Side plate of the frame that tilts an airship's propeller drive. It carries the tilt reducer. Datum: the tilt axis.

- Reducer: body 140 mm, flange 175 mm against the outer face, twelve M6 screws on a 158 mm circle, the first 15° from the fore-and-aft line.
- Cross plates, 110 mm wide, butt on at 344 mm above and below. Each has 6.6 mm holes at -40, 0 and 40 mm, and slip holes for 6 mm dowels at ±20 mm.
- The tilting part carries a stop pin of 24 mm, 105 mm above the axis, which passes through this plate. Travel is ±25°, and the pin must be caught a few degrees later.

The reducer's peak torque is 430 N·m. Yawing adds 1.75 kN fore and aft, from the axis to the lower plate. Two a year, at -60 °C, far aft on the ship, so keep it light.

Peak torque reaches the cross plates as 430 ÷ 0.688 = 625 N at each end. A solid plate would be far too heavy for that, so 12 mm 6061-T6 is opened by two windows, leaving 18 mm rails. With the yaw force, the lower half carries 2,375 N. Each rail there bends with 2,375 ÷ 2 × 0.185 ÷ 2 = 110 N·m, or 170 MPa, which 6061-T6 still takes.

The outline follows the load: 184 mm wide at the reducer, 110 mm at the ends. A 140.04 mm bore centres the reducer's body.

A curved slot, 26 mm wide at radius 105, lets the pin swing. Its ends catch the pin just over 2° past the travel, so the plate needs no separate stops.

Each end has three M6 threads, 15 mm deep, and two reamed holes for pressed dowels, which set the frame square. Flat faces and accurate bores suit milling from plate.

The model, in FreeCAD:

```python
"""Drive cheek."""

import FreeCAD as App
import Part
from FreeCAD import Vector
from math import cos, radians, sin

PITCH_RANGE = 25
REDUCER_FLANGE = 14
REDUCER_PCD = 158
REDUCER_BODY = 140
OUTPUT_Z = 30
REDUCER_SCREWS = 12
CONNECTOR = 16
YOKE_T, YOKE_R, YOKE_W, YAW_OUTPUT, CHEEK_SCREWS, CHEEK_DOWELS = 12, 92, 110, -360, (-40, 0, 40), (-20, 20)
CHEEK_WINDOW = (135, 320)
CHEEK_RAIL = 18
BUFFER_D = 24
PITCH_BUFFER = 105
OVERRUN = 2
GLAND = 20
THREADS = {3: (0.5, 2.5, 3.4, 5.5, 2.5), 4: (0.7, 3.3, 4.5, 7, 3), 5: (0.8, 4.2, 5.5, 8.5, 4), 6: (1, 5, 6.6, 10, 5), 8: (1.25, 6.8, 9, 13, 6), 12: (1.75, 10.2, 13.5, 18, 10),
           CONNECTOR: (1.5, 14.5), GLAND: (1.5, 18.5)}
DOWEL_IN = 10
DOWEL_TIGHT = 5.98
LEAD_IN = 0.5
CHEEK_H = REDUCER_FLANGE - OUTPUT_Z - YAW_OUTPUT  # from the pitch axis to the yoke's base and to its top
Y = Vector(0, 1, 0)
Z = Vector(0, 0, 1)


def polar(radius, angle):
    return Vector(radius * cos(radians(angle)), radius * sin(radians(angle)), 0)


def circle_of(diameter, count, start=0):
    return [(diameter / 2 * cos(radians(start + 360 * k / count)), diameter / 2 * sin(radians(start + 360 * k / count))) for k in range(count)]


def clear(thread):
    return THREADS[thread][2]


def holes(plane, spots, diameter, depth):
    down = plane.Rotation.multVec(Vector(0, 0, -1))
    return [Part.makeCylinder(diameter / 2, depth, plane.multVec(Vector(x, y, 0)), down) for x, y in spots]


def tapped(plane, spots, thread, depth):
    """Blind threads below a plane, with the tap drill running on past them."""
    pitch, drill = THREADS[thread][:2]
    threads = holes(plane, spots, thread, depth)
    drills = holes(plane, spots, drill, depth + 2 * pitch)
    return [a.fuse(b) for a, b in zip(threads, drills)]


def seat(z, diameter, depth):
    """A bore below a height, with its lead-in."""
    bore = Part.makeCylinder(diameter / 2, depth, Vector(0, 0, z - depth))
    lead_in = Part.makeCone(diameter / 2 - LEAD_IN, diameter / 2 + LEAD_IN, 2 * LEAD_IN, Vector(0, 0, z - 2 * LEAD_IN))
    return bore.fuse(lead_in)


def top(z):
    return App.Placement(Vector(0, 0, z), App.Rotation())


def edge_of(way, distance, thickness):
    """The middle of a plate's edge: z looks out of it, and x runs along it."""
    return App.Placement(way * distance + Z * (thickness / 2), App.Rotation(Z.cross(way), Z, way, "ZXY"))


def butt_joint(edge, screws, dowels):
    """Threads and reamed dowel holes along an edge."""
    return (tapped(edge, [(at, 0) for at in screws], 6, 15)
            + holes(edge, [(at, 0) for at in dowels], DOWEL_TIGHT, DOWEL_IN + 1))


def plate(points, thickness):
    return Part.Face(Part.makePolygon(points + points[:1])).extrude(Z * thickness)


def arc_slot(radius, start, end, width, thickness):
    """A round-ended slot along an arc about the origin."""
    r = width / 2
    inner, outer, middle = radius - r, radius + r, (start + end) / 2
    arcs = [
        Part.Arc(polar(outer, start), polar(outer, middle), polar(outer, end)),
        Part.Arc(polar(outer, end), polar(radius, end) + polar(r, end + 90), polar(inner, end)),
        Part.Arc(polar(inner, end), polar(inner, middle), polar(inner, start)),
        Part.Arc(polar(inner, start), polar(radius, start) + polar(r, start - 90), polar(outer, start)),
    ]
    return Part.Face(Part.Wire([arc.toShape() for arc in arcs])).extrude(Z * thickness)


FLANGE_SPOTS = circle_of(REDUCER_PCD, REDUCER_SCREWS, 15)


def cheek_blank():
    """A cheek with the pitch axis at its origin and y up; its outer face is on top. The ends of its curved slot stop the pitch."""
    def half_width(y):
        return YOKE_R - (YOKE_R - YOKE_W / 2) * y / CHEEK_H

    stop = PITCH_RANGE + OVERRUN
    blank = plate([Vector(side * half_width(abs(y)), side * y, 0) for side in (1, -1) for y in (-CHEEK_H, 0, CHEEK_H)], YOKE_T)

    window = plate([Vector(side * (half_width(y) - CHEEK_RAIL), y, 0) for side in (1, -1) for y in CHEEK_WINDOW[::side]], YOKE_T)
    corners = [e for e in window.Edges if abs(e.Vertexes[0].Z - e.Vertexes[-1].Z) > YOKE_T / 2]
    window = window.makeFillet(15, corners)

    cuts = [window, window.mirror(Vector(0, 0, 0), Y)]
    cuts.append(arc_slot(PITCH_BUFFER, 90 - stop, 90 + stop, BUFFER_D + 2, YOKE_T))
    for way in (Y, Y * -1):
        cuts += butt_joint(edge_of(way, CHEEK_H, YOKE_T), CHEEK_SCREWS, CHEEK_DOWELS)
    return blank.cut(cuts)


cheek = cheek_blank()
cheek = cheek.cut(seat(YOKE_T, REDUCER_BODY + 0.04, YOKE_T))
cheek = cheek.cut(holes(top(YOKE_T), FLANGE_SPOTS, clear(6), YOKE_T))

result = cheek.removeSplitter()
Part.show(result)
```
